Pairs of pins grip a flat steel bar by its edges while a belt grinds it. Each pin stands in a gripper finger. Heights are from the finger's front face.

- The finger is 28 mm thick, with an 18 mm reamed hole right through. The gripper's jaw covers nearly half of the hole at the back.
- An M5 set screw reaches the pin from the side, 18.5 mm below the face.
- The bar is up to 8 mm thick and lies between 83 and 91 mm. It is 62 mm wide, and facing pins stand 74 mm apart, centre to centre, when closed on it.
- The bar must not slip along the pin.
- The gripper presses with 1,200 N, square to the pin.
- Worn pins are changed in the cell, among dust and spray.
- Yearly need: 4,800.

The pin is a cantilever: 1,200 N at 87 mm gives 104 N m at the finger's face. On 18 mm that is 182 MPa. Quenched and tempered 42CrMo4 carries it with a good margin and resists wear from the bar's edge. It is turned from bar in a collet and zinc plated.

A groove 8.5 mm wide and 12 mm in diameter holds the bar's edge. The diameter follows from the gap, 74 − 62. The 3 mm shoulders on both sides stop the bar from slipping along the pin, and 6.75 mm of pin remains beyond the groove.

The groove runs from 82.75 to 91.25 mm, so a bar of the full 8 mm has 0.5 mm of play. A groove of 8 mm would leave it none: unless all the pins' grooves lined up exactly, the bar would catch on a shoulder and not be held.

There is no collar at the finger. The pin stands on the jaw, so it can be a plain 18 mm bar, 126 mm long, eased by 0.04 mm where it slips into the finger. A shallow groove, 17 mm in diameter and 5 mm wide, takes the set screw, so any burr it raises stays below the surface and the pin still draws out.

CAD program (build123d, mm):

```python
"""Grip pin."""

from build123d import *

LEAD_IN = 0.5
SLIP = 0.04
FINGER = (98, 30, 28)
PIN_D, PIN_L, PIN_NECK, PIN_NOTCH = 18, 98, 12, (82.75, 91.25)  # the notch leaves the thickest bar 0.5 of play
PIN_WAIST, PIN_GROOVE = 17, (-21, -16)  # a set screw in the groove keeps the pin
CUT = Mode.SUBTRACT


def turned(profile, plane=Plane.XY, mode=Mode.ADD):
    """Revolves (diameter, height) points about the plane's normal."""
    with BuildSketch(Plane(plane.origin, plane.x_dir, -plane.y_dir)) as half:
        Polygon(*[(d / 2, z) for d, z in profile], align=None)
    revolve(half.sketch, Axis(plane.origin, plane.z_dir), mode=mode)


def groove(d0, d1, z0, z1):
    turned([(d0, z0), (d1, z0), (d1, z1), (d0, z1)], mode=CUT)


def steps(start, *lands, inside=False):
    """A turned outline from (diameter, end) lands, with a lead-in on each free corner."""
    out, z, way = [], start, -1 if inside else 1
    for k, (d, end) in enumerate(lands):
        free0, free1 = (step if 0 <= j < len(lands) and (step := way * (d - lands[j][0])) < 3 * LEAD_IN else 2 * LEAD_IN for j in (k - 1, k + 1))
        out += [(d - way * free0, z), (d, z + LEAD_IN)] if free0 > 0 else [(d, z)]
        out += [(d, end - LEAD_IN), (d - way * free1, end)] if free1 > 0 else [(d, end)]
        z = end
    return list(dict.fromkeys((round(d, 3), z) for d, z in out))


def lathe_body(outer, inner=None):
    turned(outer + (inner[::-1] if inner else [(0, outer[-1][1]), (0, outer[0][1])]))


GRIP_PIN = steps(-FINGER[2], (PIN_D - SLIP, 1), (PIN_D, PIN_L))

with BuildPart() as pin:
    lathe_body(GRIP_PIN)
    for d, (z0, z1) in ((PIN_NECK, PIN_NOTCH), (PIN_WAIST, PIN_GROOVE)):  # for the edge of the work and for the set screw
        groove(d, PIN_D, z0, z1)

result = pin.part
```
